- A small buffer that a cabinet's door or flap meets when it shuts.
- It mounts on a flat wooden face at right angles to the shut door, with its near side touching the door's inner face. Datum: that inner face.
- Its centre line is 8 behind the datum. Two pilots for 3 x 12 countersunk screws lie on that line, 16 apart and parallel to the door.
- The wood is 18 thick in places, and another stop may be fixed on its far side, 32 higher or lower, so that their screws don't meet.
- The edge of the door or flap stands 2.5 off the wood. At the flap, a tray slides past 12.5 off the wood, its top 14.5 below the stop's middle.
- A door weighs about 1.5 kg. Slammed at 1 m/s at its free edge it brings 0.25 J, shared by two stops.
- The buyer fits it with a screwdriver and may put it on either way round.
- Always in sight when the door is open. Six per cabinet: 60,000 a year.

Sixty thousand a year pays for a mould, and ABS is tough and comes in white, so it needs no paint. The stop is 28 x 16 and 12 high. It is symmetric, so either long cheek can meet the door.

A solid block would sink and cool slowly. I core it from above on both sides of a thin cross rib, leaving a 2.5 base and cheeks of about the same thickness. The pockets run out at the ends, which leaves room for the screwdriver. The cheeks slope down to low ends, so there is no corner to catch a sleeve.

The cheeks, ends and rib have one degree of draft and the part opens along one pull, parted at the hidden base. The gate is at one end, where its mark touches neither wood nor door.

Two countersunk holes in the base keep the heads below the cheeks. Slamming is to be tested.

CAD program (CadQuery, mm):

```python
"""Stop. The origin is the middle of its base, on the wood, and Z points out of the wood; the door's inner face, the brief's datum, is at Y = 8 or -8."""

import cadquery as cq

STOP_L, STOP_W, STOP_H, STOP_BASE, STOP_WALL, STOP_RIB, STOP_PITCH, DRAFT = 28, 16, 12, 2.5, 2.5, 1.2, 16, 1

STOP_HOLES = [(-STOP_PITCH / 2, 0), (STOP_PITCH / 2, 0)]

# gabled cheeks, one of which the door meets
gable = (
    cq.Workplane("XZ")
    .polyline([
        (-STOP_L / 2, 0),
        (STOP_L / 2, 0),
        (STOP_L / 2, STOP_BASE + 1),
        (STOP_WALL, STOP_H),
        (-STOP_WALL, STOP_H),
        (-STOP_L / 2, STOP_BASE + 1),
    ])
    .close()
    .extrude(STOP_W, both=True)
)

# cored on both sides of a cross rib
pocket = (
    cq.Workplane("XY", origin=(STOP_L / 2 + STOP_RIB / 2, 0, STOP_H))
    .workplane(invert=True)
    .placeSketch(cq.Sketch().rect(STOP_L, STOP_W - 2 * STOP_WALL).vertices().fillet(1.2))
    .extrude(STOP_H - STOP_BASE, taper=DRAFT)
    .faces("<Z")
    .edges()
    .fillet(0.8)
)

stop = (
    cq.Workplane("XY")
    .rect(STOP_L, STOP_W)
    .extrude(STOP_H, taper=DRAFT)
    .intersect(gable)
    .cut(pocket)
    .cut(pocket.mirror("YZ"))
    .copyWorkplane(cq.Workplane("XY", origin=(0, 0, STOP_BASE)))
    .pushPoints(STOP_HOLES)
    .cskHole(3 + 0.5, 2 * 3, 90)
)

result = stop
```
